A 0.6 kg servo motor in a robot's forearm drives the wrist by a toothed belt, and this part holds the motor and lets the belt be tightened by 2 mm either way. From the motor's axis, with x toward the wrist and the forearm's flat rim as w 0, the rim's 58 mm wide opening ends at x 66, and beyond it are two M4 threads at x 83, z ±21; the motor's face is at w 0, with a 30 mm pilot 2.5 mm high and M4 threads at (16.3, −16.3) and (−16.3, 16.3), and a cable duct is screwed on with M3 at (41, 8) and (61, −8). The belt pulls 75 N toward the wrist at w 15, shocks reach 3 g, the part must stay below w 6 and within z ±33, and ten are made a year.

Within z ±33 the only ground wide enough for screws is the rim beyond x 66, so this is a small cantilever with the motor hanging through the opening. A flat plate does it: 6061, laser-cut, 119 × 56 × 4 mm, then drilled and tapped.

Four millimetres takes the motor's 2.5 mm pilot, gives the duct's M3 screws eight turns of thread, and leaves 2 mm to the limit above it. At the fixing screws the motor's 18 N under shock acts at 83 mm, and the belt's 75 N acts 13 mm above the plate's middle. Together that is about 2,500 N mm, or 20 MPa in the 47 mm of plate beside the slots.

The two fixing holes are slots, 8 × 4.5 mm, along the belt. An M4 screw can move 2 mm each way in them, which is the take-up asked for. The motor slides with the plate, so its own holes stay round.

The pilot's hole is 30.3 mm, since belt tension sets the motor's place, not that fit.

The model, in build123d:

```python
"""Wrist motor plate. The motor's axis is at x 365, z 0; w runs along y, and the forearm's rim, w 0, is at y 67."""

import math
from build123d import *

X, Y, Z = Vector(1, 0, 0), Vector(0, 1, 0), Vector(0, 0, 1)
ADD, CUT = Mode.ADD, Mode.SUBTRACT
CLEAR = {2.5: 2.9, 3: 3.4, 4: 4.5, 5: 5.5, 6: 6.6, 8: 9, 10: 11, 12: 13.5}


def grid(us, vs):
    return [(u, v) for u in us for v in vs]


def circle(d, count, start=0):
    turns = [math.radians(start + 360 * k / count) for k in range(count)]
    return [(d / 2 * math.cos(a), d / 2 * math.sin(a)) for a in turns]


def on_y(y, spots):
    return [(x, y, z) for x, z in spots]


def on_z(z, spots):
    return [(x, y, z) for x, y in spots]


def at(point, z=Z, x=None):
    """A place with its z axis along z."""
    return Plane(point, x_dir=x or (Y if abs(Vector(z).X) > 0.9 else X), z_dir=z).location


FORE_RIM = 67
J5_MOTOR_X = 365
J5_PLATE_SCREWS = grid((448,), (-21, 21))
DUCT_SCREWS = [(406, 8), (426, -8)]


def rounded(corners):
    """A flat face in x and y through corners (x, y) or (x, y, radius)."""
    points, runs = [Vector(*c[:2]) for c in corners], []
    for k, (p, c) in enumerate(zip(points, corners)):
        if len(c) < 3 or not c[2]:
            runs.append((p, None, p))
            continue
        a, b = (points[k - 1] - p).normalized(), (points[(k + 1) % len(points)] - p).normalized()
        half = math.acos(a.dot(b)) / 2
        runs.append((p + a * c[2] / math.tan(half), p + (a + b).normalized() * (c[2] / math.sin(half) - c[2]), p + b * c[2] / math.tan(half)))
    edges = []
    for (start, middle, end), (onward, _, _) in zip(runs, runs[1:] + runs[:1]):
        if middle is not None:
            edges.append(Edge.make_three_point_arc(start, middle, end))
        if (onward - end).length > 1e-6:
            edges.append(Edge.make_line(end, onward))
    return Face(Wire(edges))


def oblong(u0, u1, v0, v1, r=0):
    return [(u0, v0, r), (u1, v0, r), (u1, v1, r), (u0, v1, r)]


def sketch(way, level, corners):
    """An outline square to "x" (in y and z), "y" (in x and z) or "z" (in x and y)."""
    return {"x": Plane.YZ.offset(level), "y": Plane.XZ.offset(-level), "z": Plane.XY.offset(level)}[way] * rounded(corners)


def slab(way, start, end, corners, mode=ADD):
    extrude(sketch(way, start, corners), end - start, dir={"x": X, "y": Y, "z": Z}[way], mode=mode)


def rods(d, points, way, length, mode=ADD):
    with Locations(*[at(Vector(p) + way * length / 2, way) for p in points]):
        Cylinder(d / 2, length, mode=mode)


def holes(d, points, way, depth):
    rods(d, points, way, depth, CUT)


def moved(place, points):
    return [(place * Pos(*p)).position for p in points]


J5_MOTOR_SCREWS = circle(46, 2, 45)
J5_PLATE = 4
J5_MOTOR = at((J5_MOTOR_X, FORE_RIM, 0), Y)

with BuildPart() as plate:
    slab("y", FORE_RIM, FORE_RIM + J5_PLATE, oblong(J5_MOTOR_X - 26, 458, -28, 28, 6))
    holes(30.3, [J5_MOTOR.position], Y, J5_PLATE)
    holes(CLEAR[4], moved(J5_MOTOR, on_z(0, J5_MOTOR_SCREWS)), Y, J5_PLATE)
    holes(3, on_y(FORE_RIM, DUCT_SCREWS), Y, J5_PLATE)
    for x, z in J5_PLATE_SCREWS:  # slots, to tighten the belt
        slab("y", FORE_RIM, FORE_RIM + J5_PLATE, oblong(x - 4, x + 4, z - 2.25, z + 2.25, 2.25), CUT)

result = plate.part
```
